- Hinges a drone's tubular arm to its body and lets the motor's wires out.
- Datum: the pivot axis at mid-height; x out along the arm.
- Pivot: a fixed 5.94 mm pin between two plates, inner faces 21 mm apart. The arm swings up to 119° by hand, and the plates are screwed tight on the pin.
- Arm: 16 mm tube with a 14 mm bore, starting at x = 10.5 mm. A 3.1 mm hole crosses it level at x = 20.5 mm.
- Wires: three of 3 mm with 5 mm plugs, fed through the tube one at a time; they leave on the side to which the arm folds.
- A latch begins at x = 26.5 mm.
- Load: 12 N of lift 205 mm out, which presses the block on one plate with 46 N.
- Damp and dust, no lubricant.
- 12,000 a year.

The wires decide the shape: they must leave the tube right where the hinge is. So the block is a collar with an open fork behind it. Two lugs, 14.4 mm apart, run on the pin, and the wires pass between them over a bell mouth of 1.2 mm radius.

The lugs are 20.7 mm high overall, so 0.3 mm of play remains when the plates are tight, and their ends take the 46 N. The collar is 20 mm across and stays clear of both plates. Its 16.2 mm seat leaves a film for epoxy, and a shoulder stops the tube at 10.5 mm.

A 3 mm shoulder screw through tube and collar backs up the glue, with a 1.5 mm deep pocket for its M2.5 nut, 5 mm across flats. It is smooth where the wires pass it, and leaves 5.5 mm on each side in the bore, enough for a plug.

I mould it in PA6-GF30 for stiffness. Moulded holes wouldn't line up well enough, so both lugs are drilled and reamed to 6 mm together.

The part in build123d (millimetres):

```python
"""Root block. X runs out along the arm from the pivot: a collar round the tube, and two lugs on the pin that bear on the plates."""

import math
from build123d import *

BAY = 21
EDGE_BREAK = 0.3
TUBE_D, TUBE_WALL = 16, 1
TUBE_START = 10.5
PIVOT_D = 6
ROOT_D, ROOT_BACK, ROOT_END = 20, 8.5, 25           # the collar round the tube
LUG_W, LUG_TO, LUG_GAP, ROOT_H = 11, 13, 14.4, BAY - 0.3
BELL_R = 1.2                            # rounds the edge that the leads bend over
SEAT_D = TUBE_D + 0.2
CROSS_AT, CROSS_BOSS_D, CROSS_GRIP, CROSS_HOLE = 20.5, 8.5, 20.4, 3.1
NUT_POCKET, NUT_PLAY = 1.5, 0.15
LEAD_IN = 0.5
DRAFT = 1
CORE_TAPER = math.tan(math.radians(DRAFT))
NUT_FLATS = 5
ABOVE = (Align.CENTER, Align.CENTER, Align.MIN)


def flipped(points, sx=1, sy=1, dy=0):
    return [(sx * x, sy * y + dy) for x, y in points]


def root_seat():
    """The room for the tube in a root block, down to its shoulder."""
    seat = SEAT_D / 2
    with BuildPart(mode=Mode.PRIVATE) as bore:
        with BuildSketch():
            Polygon((TUBE_START, 0), (ROOT_END, 0), (ROOT_END, seat + LEAD_IN), (ROOT_END - LEAD_IN, seat), (TUBE_START, seat), align=None)
        revolve(axis=Axis.X)
    return bore.part


def lead_way():
    """The room between a root block's lugs, and the bell mouth that joins it to the tube's bore."""
    way = TUBE_D / 2 - TUBE_WALL
    gap = [(ROOT_BACK, LUG_GAP / 2), (-LUG_W, LUG_GAP / 2 + (ROOT_BACK + LUG_W) * CORE_TAPER / 2)]
    with BuildPart(mode=Mode.PRIVATE) as room:
        with BuildSketch():
            with BuildLine():
                Polyline((ROOT_BACK, way + BELL_R), (ROOT_BACK, 0), (TUBE_START, 0), (TUBE_START, way), (ROOT_BACK + BELL_R, way))
                RadiusArc((ROOT_BACK + BELL_R, way), (ROOT_BACK, way + BELL_R), BELL_R)
            make_face()
        revolve(axis=Axis.X)
        Box(2 * ROOT_END, ROOT_D, LUG_GAP, mode=Mode.INTERSECT)
        with BuildSketch(Plane.XZ):
            Polygon(*gap, *flipped(gap[::-1], sy=-1), align=None)
        extrude(amount=ROOT_D / 2 + 1, both=True)
    return room.part


reamed = True

with BuildPart() as block:
    with BuildSketch(Plane.YZ.offset(ROOT_BACK)):
        Circle(ROOT_D / 2)
    extrude(amount=ROOT_END - ROOT_BACK)
    with BuildSketch():
        Circle(LUG_W / 2)
        Rectangle(LUG_TO, LUG_W, align=(Align.MIN, Align.CENTER))
    extrude(amount=ROOT_H / 2, both=True)
    for turn, height in ((90, CROSS_GRIP / 2 + NUT_POCKET), (-90, CROSS_GRIP / 2)):
        with Locations(Pos(CROSS_AT, 0, 0) * Rot(turn, 0, 0)):
            Cone(CROSS_BOSS_D / 2, CROSS_BOSS_D / 2 - height * CORE_TAPER, height, align=ABOVE)
    with BuildSketch(Plane.XZ.offset(CROSS_GRIP / 2)):
        with Locations((CROSS_AT, 0)):
            RegularPolygon((NUT_FLATS + NUT_PLAY) / 2, 6, major_radius=False)
    extrude(amount=NUT_POCKET, mode=Mode.SUBTRACT)
    add(root_seat(), mode=Mode.SUBTRACT)
    add(lead_way(), mode=Mode.SUBTRACT)
    with Locations((CROSS_AT, 0, 0)):
        Cylinder(CROSS_HOLE / 2, 2 * ROOT_D, rotation=(90, 0, 0), mode=Mode.SUBTRACT)
    if reamed:
        Cylinder(PIVOT_D / 2, ROOT_H, mode=Mode.SUBTRACT)
        with Locations(*[Rot(turn, 0, 0) * Pos(0, 0, -ROOT_H / 2) for turn in (0, 180)]):
            Cone(PIVOT_D / 2 + EDGE_BREAK, PIVOT_D / 2, EDGE_BREAK, align=ABOVE, mode=Mode.SUBTRACT)

result = block.part
```
